On a robot's belt drives, a toothed pulley slides onto a keyed 14 mm motor shaft, and something must hold it there and keep the belt from running off its open side. From the shaft's axis, the pulley's teeth reach 24.9 mm and the back of the belt 26.7 mm. The pulley's inner end rests against a collar on the shaft, and its flat outer face stands 0.5 mm beyond the shaft's end, which has an M5 thread, 12 mm deep. A cover leaves 7.5 mm beyond that face for everything, screw head included. The shaft turns at up to 4,000 rpm. Each robot has two such drives, so 800 are needed a year.

One flat disc does both jobs: it clamps the pulley and forms the belt's outer rim. It is laser cut from S235 sheet and zinc plated, which needs no tooling.

The diameter is 55 mm, so its edge stands 0.8 mm above the belt's back and the belt cannot climb over it. A single 5.5 mm hole takes the M5 screw. Because the pulley stands 0.5 mm past the shaft, the disc bears on the pulley and the screw's whole pull holds it.

Room sets the kind of screw. The disc is 2.66 mm, and a low button head adds 2.75 mm, so 5.4 of the 7.5 mm is used and 2.1 mm stays clear of the cover. A normal cylinder head, 5 mm high, would touch it.

CAD program (CadQuery, mm):

```python
"""Pulley keeper."""

import cadquery as cq

CLEAR = {3: 3.4, 4: 4.5, 5: 5.5, 6: 6.6, 8: 9, 10: 11, 12: 13.5, 16: 18}
PULLEY_TEETH, J4_TEETH = 32, 40  # teeth of the pulley that this disc holds; of a larger one on the robot
PULLEY_RIM = {PULLEY_TEETH: 55, J4_TEETH: 68}
KEEPER_T = 2.66

# holds the pulley on its shaft, and is its outer rim
keeper = (
    cq.Workplane("XY")
    .circle(PULLEY_RIM[PULLEY_TEETH] / 2)
    .circle(CLEAR[5] / 2)
    .extrude(KEEPER_T)
)

result = keeper
```
